- Closes the outer end of an aircraft's wing and carries a removable winglet.
- Datum: the leading edge of the tip section, measured aft; heights from the chord plane. Chord 240 mm.
- Winglet foot: two 4 mm pins at 37.8 and 137.8 mm, and an M4 screw at 71.8 mm, all 3 mm up. The screw's nut is bonded in from inside; its barrel is 5.3 mm and its flange 15 mm in diameter.
- Any winglet from stock must fit.
- At the screw the skins leave room from 7 mm below to 14 mm above the chord plane.
- A 2 mm hinge wire slides through from outside, 192 mm aft, on the chord plane, 22.9° off the spanwise direction.
- Load: 22 N of side force on the winglet, 175 mm up, or 3.8 N m.
- 600 a year, for left and right wings.

The winglet's 3.8 N m tries to tip its foot off the rib. The screw holds it down about 10 mm from the edge it tips on, so it pulls 380 N. Under the nut's flange that presses the wood with 2.5 MPa. Plywood 6 mm thick takes it, and is deep enough for the pins and the nut's barrel.

The outline is laser-cut. The holes for the winglet are drilled in a jig, because they decide whether a stock winglet fits: 4.1 mm for the pins, 100 mm apart, and 5.4 mm for the nut.

The wire crosses aslant, so its 2.3 mm hole is drilled at that angle. I drill a second one at the mirrored angle; the two cross in the middle of the thickness. One rib then serves either wing.

The part in CadQuery (millimetres):

```python
"""Tip rib.

x runs forward from the wing's apex on the aircraft's centre line, so the tip section's leading edge lies at x = -700.2.
y is the height over the chord plane, and z = 0 the middle of the thickness."""

import math
import cadquery as cq

GLUE = 0.1  # bond line under a skin
THICK_PLY = 6
SLOT_PLAY = 0.3  # across the drilled hole in which the hinge wire slides
SWEEP = 27.5
ROOT_CHORD, TIP_CHORD = 405, 240
TIP = 1345
SKIN = 0.8  # wall of the outer panels
FOIL_X = (0, 0, 0.10, 0.36, 0.62, 0.82, 1)  # Bezier poles of the reflexed section, in chords
FOIL_Z = {1: (0, 0.036, 0.084, 0.094, 0.038, 0.003, 0), -1: (0, 0.036, 0.028, 0.040, 0.039, 0.010, 0)}
POLE_AFT = (1.1, 1.1, 0.5, 0, 0, 0, 0)  # how far each pole moves aft for 1 mm of wall
TIP_RIB = TIP - THICK_PLY / 2
HINGE = 0.805
HINGE_PIN = 2
TIP_PINS, TIP_SCREW_X, TIP_PIN_Z = (-738, -838), -772, 3


def solve(rising, low, high):
    """Where a rising function passes zero."""
    for _ in range(40):
        middle = (low + high) / 2
        low, high = (middle, high) if rising(middle) < 0 else (low, middle)
    return middle


def nose_x(s):
    return -s * math.tan(math.radians(SWEEP))


def chord(s):
    return ROOT_CHORD + (TIP_CHORD - ROOT_CHORD) * s / TIP


def line_x(part, s):
    return nose_x(s) - part * chord(s)


def poles(nose, length, heights, edge, inset):
    """One side of a section, inset from the outside; edge is half the trailing edge."""
    return [
        (nose - length * a - inset * aft, length * b + edge * a - inset * (k > 0))
        for k, (a, b, aft) in enumerate(zip(FOIL_X, heights, POLE_AFT))
    ]


def bezier(points, u, axis):
    return sum(math.comb(6, k) * u**k * (1 - u) ** (6 - k) * p[axis] for k, p in enumerate(points))


def height_on(points, x):
    return bezier(points, solve(lambda u: x - bezier(points, u, 0), 0, 1), 1)


def inside_z(x, s, side):
    """The face of what is bonded under the skin."""
    return side * height_on(poles(nose_x(s), chord(s), FOIL_Z[side], SKIN, SKIN + GLUE), x)


HINGE_SWEEP = math.atan((line_x(HINGE, 0) - line_x(HINGE, TIP)) / TIP)


def rib_outline(s, thickness, front, rear):
    """The wing's inside between two x, as far as both faces of the rib have room."""
    xs = [front + (rear - front) * (k / 16) ** 1.7 for k in range(17)]
    upper, lower = (
        [(x, side * min(side * inside_z(x, s + way * thickness / 2, side) for way in (-1, 1))) for x in xs]
        for side in (1, -1)
    )
    return cq.Workplane("XY").spline(upper).lineTo(*lower[-1]).spline(lower[::-1]).close()


def rib_nose(s, thickness):
    return line_x(0.02, s + thickness / 2)


def rib_tail(s, thickness):
    return line_x(0.93, s - thickness / 2)


outline = rib_outline(TIP_RIB, THICK_PLY, rib_nose(TIP_RIB, THICK_PLY), rib_tail(TIP_RIB, THICK_PLY))
rib = (
    outline.extrude(THICK_PLY / 2, both=True)
    .pushPoints([(x, TIP_PIN_Z) for x in TIP_PINS])
    .circle(4.1 / 2)
    .cutThruAll()
    .pushPoints([(TIP_SCREW_X, TIP_PIN_Z)])
    .circle(5.4 / 2)
    .cutThruAll()
)

# in line with either wing's hinge
for way in (-1, 1):
    plane = cq.Plane(
        origin=(line_x(HINGE, TIP + 1), 0, way * (TIP + 1 - TIP_RIB)),
        xDir=(0, 1, 0),
        normal=(-math.sin(HINGE_SWEEP), 0, way * math.cos(HINGE_SWEEP)),
    )
    rib = rib.cut(cq.Workplane(plane).circle((HINGE_PIN + SLOT_PLAY) / 2).extrude(-2 * THICK_PLY))

result = rib
```
